You're designing the part that carries everything on a small four-rotor camera drone. We need 1,200 a year. Measure x to the right and y forward from the centre of the circuit board.

- Motors stand on top at (±50.9, ±44.3). Each has four M2 threads on a 9 mm circle, at 45° to the line from the centre, in a foot 2 mm thick. Its shaft and a 3.25 mm clip stick out 1.7 mm below the foot.
- Board screws, M2, come from above at (±12.75, 0) and (0, ±41).
- Camera hood: M2 screws from below at (±8, 57); its chin hangs down from y = 59.7.
- GPS mount: M2 screws from below at (±7.4, −48.6).
- Two antenna plugs, 2.7 mm across, are fitted from below at (7.2, 39.4) and (−1.6, 34.6).

Three 0.9 mm leads run along the top from each motor. A crash puts about 40 N vertically on one motor. Aim for under 18 g. Board screws get undone often.

One flat plate does it all, so I rout it from 2.28 mm 7075-T6 and anodise it black. The board screws thread straight into the plate, 2.28 mm deep, with no nuts to lose. The other M2 holes are 2.2 mm clearance holes, and a 4 mm hole under each motor clears its shaft and clip.

The mass limit asks for windows. Each arm has a slot and forks into the body, and five windows lighten the middle. One of them wraps round the front board screw and opens onto both antenna plugs.

An arm is narrowest about 15 mm in from the motor, where two strips total some 3.4 mm, but the lever is short there: 40 × 15 / (3.4 × 2.28² / 6) = 204 MPa. The most stressed place is about 35 mm in, where three strips total some 4.8 mm. There 40 N gives 40 × 35 / (4.8 × 2.28² / 6) = 337 MPa in bending, against a yield near 500. Twist and corners use up part of that margin, so an arm needs a load test. The nose stops at y = 59.5, 0.2 mm short of the hood's chin.

The part in CadQuery (millimetres):

```python
"""Frame."""

import math
import cadquery as cq

WHEELBASE, ARM_ANGLE = 135, 41
MOTOR_X, MOTOR_Y = (WHEELBASE / 2 * f(math.radians(ARM_ANGLE)) for f in (math.cos, math.sin))
QUADRANTS = [(-1, 1), (1, 1), (1, -1), (-1, -1)]
STACK_W, STACK_L = 25.5, 82  # the board's mounting pattern, a diamond
SIDE_HOLES = [(-STACK_W / 2, 0), (STACK_W / 2, 0)]
END_HOLES = [(0, STACK_L / 2), (0, -STACK_L / 2)]
M2 = 2
M2_CLEAR = 2.2
FRAME_T = 2.28
NOSE_Y, TAIL_Y, END_HALF, BODY_HALF, END_R = 59.5, 52, 10.6, 11.5, 3.5
WAIST = (15.7, 6.6, 14)
ARM_EDGE = [(-39, -2.6, 40), (-14, -2.9, 40), (-6, -4.4, 3), (-3.4, -6.6, 2.6), (0, -5.2, 3), (4.6, -6.9, 3), (8, -2.9, 3), (11, -2.1, 1.5),
            (11, 2.1, 1.5), (8, 2.9, 3), (4.6, 6.9, 3), (0, 5.2, 3), (-3.4, 6.6, 2.6), (-6, 4.6, 3), (-16.5, 4.1, 30), (-31, 7, 30)]
ARM_ROOT = (BODY_HALF, 25, 4.5)
FORK_WINDOW = [(BODY_HALF, 3.2, 1.2), (22, 17.8, 30), (30, 25.3, 0.9), (BODY_HALF, 21.6, 4.5)]
ARM_SLOT = [(-36.2, 5.8, 0.9), (-29, 1.9, 15), (-21, -0.9, 15), (-6.4, -1.8, 1.5), (-6.4, 2.8, 1.5), (-16.5, 2.4, 30), (-29.5, 4.9, 15), (-35.4, 7.6, 0.9)]
BODY_WINDOWS = [[(9.2, -36, 2.5), (9.2, -24.5, 2.5)], [(9.2, -21.5, 2.5), (9.2, -1.5, 2.5)], [(9.2, 1.5, 2.5), (9.2, 21.5, 2.5)],
                [(9.2, 24.5, 2.5), (9.2, 43, 1), (3.6, 43, 1), (3.6, 38, 2.5)], [(7, 46, 2.5), (7, 54, 2.5)]]
SHAFT_RELIEF = 4
POD_HOLES = [(-8, 57), (8, 57)]
GPS_HOLES = [(-7.4, -48.6), (7.4, -48.6)]
FOOT_PCD = 9
FOOT_HOLES = [(FOOT_PCD / 2 * math.cos(math.radians(a)), FOOT_PCD / 2 * math.sin(math.radians(a))) for a in (45, 135, 225, 315)]


def on_arm(along, across, sx=1, sy=1):
    """The (x, y) of a place given from a motor's axis, outward along its arm and across toward the nearer end of the body."""
    c, s = math.cos(math.radians(ARM_ANGLE)), math.sin(math.radians(ARM_ANGLE))
    return sx * (MOTOR_X + along * c - across * s), sy * (MOTOR_Y + along * s + across * c)


def flipped(corners, sx, sy):
    """Corners mirrored into another quadrant, still running the same way round."""
    return [(sx * x, sy * y, r) for x, y, r in corners][::sx * sy]


def rounded(corners):
    """A closed wire through corners (x, y, radius)."""
    points = [cq.Vector(x, y) for x, y, _ in corners]
    wire = cq.Workplane("XY")
    for i, (_, _, r) in enumerate(corners):
        corner = points[i]
        back = (points[i - 1] - corner).normalized()
        ahead = (points[(i + 1) % len(points)] - corner).normalized()
        half = back.getAngle(ahead) / 2
        start = corner + back * (r / math.tan(half))
        middle = corner + (back + ahead).normalized() * (r / math.sin(half) - r)
        end = corner + ahead * (r / math.tan(half))
        wire = wire.lineTo(start.x, start.y) if i else wire.moveTo(start.x, start.y)
        wire = wire.threePointArc((middle.x, middle.y), (end.x, end.y))
    return wire.close()


def frame_outline():
    arm = [WAIST, *[(*on_arm(u, v), r) for u, v, r in ARM_EDGE], ARM_ROOT]
    nose, tail = arm + [(END_HALF, NOSE_Y, END_R)], arm + [(END_HALF, TAIL_Y, END_R)]
    return rounded(nose + flipped(nose, -1, 1) + flipped(tail, -1, -1) + flipped(tail, 1, -1))


def frame_windows():
    """Those of the arms, and those of the body."""
    slot = [(*on_arm(u, v), r) for u, v, r in ARM_SLOT]
    return [rounded(flipped(c, *q)) for c in (FORK_WINDOW, slot) for q in QUADRANTS], [rounded(half + flipped(half, -1, 1)) for half in BODY_WINDOWS]


MOTOR_AXES = [on_arm(0, 0, *q) for q in QUADRANTS]
MOTOR_HOLES = [on_arm(u, v, *q) for q in QUADRANTS for u, v in FOOT_HOLES]
FRAME_HOLES = {M2_CLEAR: MOTOR_HOLES + POD_HOLES + GPS_HOLES, M2: SIDE_HOLES + END_HOLES, SHAFT_RELIEF: MOTOR_AXES}

arm_windows, body_windows = frame_windows()
frame = frame_outline().extrude(FRAME_T)
for window in arm_windows + body_windows:
    frame = frame.cut(window.extrude(FRAME_T))
for d, places in FRAME_HOLES.items():
    frame = frame.faces(">Z").workplane(origin=(0, 0, FRAME_T)).pushPoints(places).hole(d)

result = frame
```
